A drone's radio aerials hang under two of its arms. Design the holder; we need 200 a year.

It grips a level aluminium sleeve, 36 mm in diameter, with 32 mm of bare length. On one of the two arms a satellite antenna's clamp, 42 mm across, sits on the same sleeve and leaves 12.5 mm bare at the hub's end. The aerial points down and leans 27 degrees outward along the arm. It screws onto a bought coaxial socket: a body 8 mm cube, with a 6.35 mm threaded neck 9.5 mm long on one face. The lead leaves at right angles to the neck, toward the hub. A nut 2 mm thick and 8 mm across flats clamps the neck, and the aerial needs the last 5 mm of thread.

The lead comes with its plug already crimped on, so nothing can be threaded through a closed hole. The aerial is 102 mm long and weighs 18 g; people will knock it. It has to work in the wet.

The crimped lead decides this piece: the socket must go in sideways. So I set a 12 mm square boss under a split ring, at the 27 degree lean, with a pocket open toward the hub. The pocket is 8.2 mm wide for the 8 mm body, so its sides stop the socket from turning when the aerial is screwed on. A 6.55 mm slot lets the neck in.

The boss's end wall is 2 mm thick. With the 2 mm nut, that leaves 5.5 mm of the neck for the aerial's 5. The nut clamps that wall, so the socket can't slide out again.

The ring is bored 36 mm, 10 mm wide with a 3 mm wall, and one M3 screw through a side ear closes its 1.5 mm slit. A knocked aerial can turn the clamp on the sleeve. PA12 powder printing makes the slanted pocket in one piece.

CAD program (CadQuery, mm):

```python
"""Aerial clamp."""

import cadquery as cq

CLEAR = {3: 3.4, 4: 4.5, 5: 5.5}  # clearance holes, ISO 273
FIXED_SLEEVE = 36
AERIAL_LEAN = 27
RING_CLAMP = 42
AERIAL_CLAMP_WIDTH = 10
RING_EAR = 24.5
EAR_THICK, EAR_RADIUS, CLAMP_SLIT = 11, 4.5, 1.5
AERIAL_BOSS = 12
AERIAL_BOSS_LENGTH = 15
AERIAL_WALL = 2
SMA = 6.35
SMA_BODY = 8
SMA_FACE = -2.5
SMA_PLAY = 0.2


def ring_clamp(width):
    ring = cq.Workplane("YZ").circle(RING_CLAMP / 2).extrude(width / 2, both=True)
    ear = (
        cq.Workplane("XY", origin=(0, -RING_EAR + EAR_RADIUS, 0))
        .slot2D(4 * EAR_RADIUS, 2 * EAR_RADIUS, 90)
        .extrude(EAR_THICK / 2, both=True)
    )
    ear_centre = cq.Workplane("XY", origin=(0, -RING_EAR, 0))
    screw = ear_centre.circle(CLEAR[3] / 2).extrude(EAR_THICK, both=True)
    slit = ear_centre.box(width, RING_CLAMP / 2, CLAMP_SLIT)
    bore = cq.Workplane("YZ").circle(FIXED_SLEEVE / 2).extrude(width, both=True)
    return ring.union(ear).cut(screw).cut(slit).cut(bore)


AERIAL_SEAT = cq.Location((0, 0, -RING_CLAMP / 2), (0, 1, 0), 180 - AERIAL_LEAN) * cq.Location(
    (0, 0, AERIAL_BOSS_LENGTH)
)
SMA_SHOULDER = SMA_FACE - AERIAL_WALL

seat = cq.Workplane(cq.Plane(AERIAL_SEAT))
boss = seat.workplane(offset=SMA_FACE).rect(AERIAL_BOSS, AERIAL_BOSS).extrude(-AERIAL_BOSS_LENGTH)
sma_body = (
    seat.workplane(offset=SMA_SHOULDER)
    .center((AERIAL_BOSS - SMA_BODY - SMA_PLAY) / 2, 0)
    .rect(AERIAL_BOSS, SMA_BODY + SMA_PLAY)
    .extrude(-(SMA_BODY + SMA_PLAY))
)
sma_slot = (
    seat.workplane(offset=SMA_SHOULDER)
    .center(AERIAL_BOSS, 0)
    .slot2D(2 * AERIAL_BOSS + SMA + SMA_PLAY, SMA + SMA_PLAY)
    .extrude(AERIAL_WALL)
)
sleeve = cq.Workplane("YZ").circle(FIXED_SLEEVE / 2).extrude(AERIAL_BOSS, both=True)

result = ring_clamp(AERIAL_CLAMP_WIDTH).union(boss).cut(sma_body).cut(sma_slot).cut(sleeve)
```
